Two drawers stand side by side under a bed, in an opening 1920 mm wide, and each needs a white front that a child can pull with about 10 N and that shows no hardware; 6,000 a year. Heights are from the box's lower edge, 35 mm above the floor, and widths from the drawer's middle: the bed's rail is at 257 mm and bends down 10 mm when someone sits on it. Behind the front come two 18 mm sides centred at ±409 mm, each with cam bolts at 60 and 170 mm that have 11 mm of thread for a 5 mm hole, and an 8 mm dowel at 115 mm; a 4 mm floor centred at 27 mm, 811 mm wide and entering 5.5 mm; and a floor bearer on an 8 mm dowel at 12.5 mm in the middle. All the dowels enter the front by 11 mm.

At 948 mm long, two fronts leave 6 mm between them and 9 mm at each end for boxes that roll without guides. The height is 241 mm, which leaves 16 mm under the rail, 6 mm of it still free when the rail bends.

Sixteen millimetres is too tight for a hand, so the top edge has a scoop 20 mm deep in the middle. It makes 36 mm of room for fingers and leaves the face free of a handle. The scoop is a 100 mm radius arc that runs into the edge through 30 mm radii, about 139 mm wide in all, and easy for a router to follow.

I use 18 mm MDF because its routed edges paint well and it has no grain to split at the scoop. All bores are 12 mm deep from behind and leave 6 mm under the painted face. The floor's groove is 4.5 mm wide and 6 mm deep, and stops short of the front's ends, so it cannot be seen from the side.

The model, in FreeCAD:

```python
"""Drawer front."""

import FreeCAD as App
import Part
from FreeCAD import Vector

EASE = 1.5  # radius on the edges that a hand meets
SHEET_FIT = 0.5
GLUE_ROOM = 1  # under a dowel
RAIL_H = 108
LOWER_RAIL_Z = 346
LEDGE_W = 25
DRAWER_Z, HEADROOM = 35, 16  # under and over the fronts; a sitter bends the rail above by 10
FRONT_L = 948
FRONT_T = 18
FRONT_H = LOWER_RAIL_Z - RAIL_H / 2 - HEADROOM - DRAWER_Z
SCOOP_R, SCOOP_D, SCOOP_BLEND = 100, 20, 30
BOX_W = 800
SIDE_T = 18
BOTTOM_T = 4
SIDE_X = (BOX_W + SIDE_T) / 2
STIFFENER_H = LEDGE_W
FLOOR_GROOVE_W, FLOOR_GROOVE_D, FLOOR_LAP = BOTTOM_T + SHEET_FIT, 6, 5.5
FLOOR_Z = STIFFENER_H + BOTTOM_T / 2
FIXING_ZS = (60, 170)  # cam bolts
SIDE_DOWEL_Z = sum(FIXING_ZS) / 2
DOWEL_D = 8
DOWEL_SHORT = 11  # a dowel's length in the face of a board
CAM_BOLT_IN = 11
CAM_BOLT_PILOT = 5
BOTH = (-1, 1)
FACE_BORE = DOWEL_SHORT + GLUE_ROOM
INWARD = Vector(0, -1, 0)  # from the back face into the board


def runs_through(edge):
    """Whether an edge runs through the thickness of the board."""
    return edge.BoundBox.YLength > FRONT_T / 2


front = Part.makeBox(FRONT_L, FRONT_T, FRONT_H, Vector(-FRONT_L / 2, -FRONT_T, 0))
front = front.cut(
    Part.makeCylinder(SCOOP_R, FRONT_T, Vector(0, 0, FRONT_H - SCOOP_D + SCOOP_R), INWARD)
)
scoop_corners = [
    e for e in front.Edges if runs_through(e) and abs(e.CenterOfMass.x) < SCOOP_R
]
front = front.makeFillet(SCOOP_BLEND, scoop_corners)
front = front.makeFillet(EASE, [e for e in front.Edges if not runs_through(e)])

# the bottom's groove
x = BOX_W / 2 + FLOOR_LAP  # centre of the round end
r = FLOOR_GROOVE_W / 2
low, high = FLOOR_Z - r, FLOOR_Z + r
groove = Part.Wire(
    [
        Part.LineSegment(Vector(-x, 0, low), Vector(x, 0, low)).toShape(),
        Part.Arc(Vector(x, 0, low), Vector(x + r, 0, FLOOR_Z), Vector(x, 0, high)).toShape(),
        Part.LineSegment(Vector(x, 0, high), Vector(-x, 0, high)).toShape(),
        Part.Arc(Vector(-x, 0, high), Vector(-x - r, 0, FLOOR_Z), Vector(-x, 0, low)).toShape(),
    ]
)
front = front.cut(Part.Face(groove).extrude(INWARD * FLOOR_GROOVE_D))

for x, z in [(s * SIDE_X, z) for s in BOTH for z in FIXING_ZS]:
    front = front.cut(
        Part.makeCylinder(CAM_BOLT_PILOT / 2, CAM_BOLT_IN + 1, Vector(x, 0, z), INWARD)
    )
for x, z in [(s * SIDE_X, SIDE_DOWEL_Z) for s in BOTH] + [(0, STIFFENER_H / 2)]:
    front = front.cut(Part.makeCylinder(DOWEL_D / 2, FACE_BORE, Vector(x, 0, z), INWARD))

result = front
Part.show(result)
```
